Three times a year a swimming robot needs a lid that holds two servos down in their link and carries a 60 g battery of 66 x 30 x 17 mm on top. From the centre of the lid's underside, which rests on the servos, the screws (2.5 mm tapping) are at x = ±23, y = ±22.5 mm, and a stalled servo pushes up along those screw lines with about 150 N. The lid lies between four lugs at the link's corners, 54.6 mm apart along x and outside y = ±20 mm, and between two floats 50 mm apart. The battery's middle lies at x = -6 mm, and a 10 x 1.2 mm hook-and-loop belt runs round it lengthwise at y = -8.5 mm; the link can hang with its +x end straight down, and the pack has to come off for charging.

One lid does both jobs, since the places that need stiffness against the servos also suit the battery. Across each end, in line with the screws, a beam stiffens the 2 mm plate, and a rail on that beam carries the pack 4 mm above the plate.

Lips 2 mm thick and 4 mm high stand 30.8 mm apart and locate the 30 mm pack sideways. The belt passes under it through tunnels 11 mm wide and 2 mm high in the rails, so the pack comes off without tools. When the link hangs down, the belt alone would hold the pack by friction; a 3 mm stop at the +x end takes its weight after 0.4 mm of play.

The part is printed flat in PETG. The tunnels are narrow enough for the print to bridge them without supports. An opening in the middle of the plate drains the link.

The part in CadQuery (millimetres):

```python
"""Battery deck. Lips locate the battery sideways; a stop takes its weight when the link hangs down.

x and y run from the middle of the lid; its underside lies at z = 10.
"""

import cadquery as cq

SERVO_W = 20
WALL_IN = 20
WALL_OUT = 25
WALL_TOP = SERVO_W / 2
DECK_T, DECK_HALF = 2, 27
BEAM_X, BEAM_W, BEAM_HALF, BEAM_H = 23, 8, 19.8, 3  # across each end of a deck, where a servo bears on it
DECK_TOP = WALL_TOP + DECK_T
DECK_SCREWS = [(x, y) for x in (-BEAM_X, BEAM_X) for y in (-(WALL_IN + WALL_OUT) / 2, (WALL_IN + WALL_OUT) / 2)]
SHELF = 16
BATTERY_X = -6
BATTERY_L = 66
BATTERY_W = 30
BELT_W = 10
BELT_Y = -8.5
RAIL_LIP_T, RAIL_LIP_H, BATTERY_PLAY = 2, 4, 0.4
TAPPER_CLEAR = 2.9


def deck_plate():
    """The lid that holds two servos down in their pockets, with a beam from screw to screw over each."""
    return (
        cq.Workplane("XY", origin=(0, 0, WALL_TOP))
        .box(2 * DECK_HALF, 2 * WALL_OUT, DECK_T, centered=(True, True, False))
        .edges("|Z").fillet(2)
        .faces(">Z").workplane(origin=(0, 0, 0))
        .placeSketch(cq.Sketch().rect(12, 16).vertices().fillet(3))
        .cutThruAll()  # lets the water out
        .faces(">Z").workplane(origin=(0, 0, 0))
        .pushPoints(DECK_SCREWS)
        .hole(TAPPER_CLEAR)
        .faces(">Z").workplane(origin=(0, 0, 0))
        .pushPoints([(-BEAM_X, 0), (BEAM_X, 0)])
        .rect(BEAM_W, 2 * BEAM_HALF)
        .extrude(BEAM_H)
    )


half, rear = BATTERY_W / 2 + BATTERY_PLAY, BATTERY_X + BATTERY_L / 2 + BATTERY_PLAY

# a rail on each beam
rails = (
    cq.Workplane("XY", origin=(0, 0, DECK_TOP))
    .pushPoints([(-BEAM_X, 0), (BEAM_X, 0)])
    .rect(BEAM_W, 2 * (half + RAIL_LIP_T))
    .extrude(SHELF + RAIL_LIP_H - DECK_TOP)
    .cut(
        cq.Workplane("XY", origin=(0, 0, SHELF))
        .box(2 * DECK_HALF, 2 * half, RAIL_LIP_H, centered=(True, True, False))
    )
)

# tunnels for the belt
tunnels = (
    cq.Workplane("XY", origin=(0, BELT_Y, DECK_TOP))
    .box(2 * DECK_HALF, BELT_W + 1, 2, centered=(True, True, False))
)

stop = (
    cq.Workplane("XZ", origin=(0, 2, 0))
    .polyline([
        (BEAM_X, WALL_TOP),
        (rear + 3, WALL_TOP),
        (rear + 3, SHELF + RAIL_LIP_H),
        (rear, SHELF + RAIL_LIP_H),
        (rear, SHELF),
        (BEAM_X, SHELF),
    ])
    .close()
    .extrude(-(half - 2))
)

result = deck_plate().union(rails).cut(tunnels).union(stop)
```
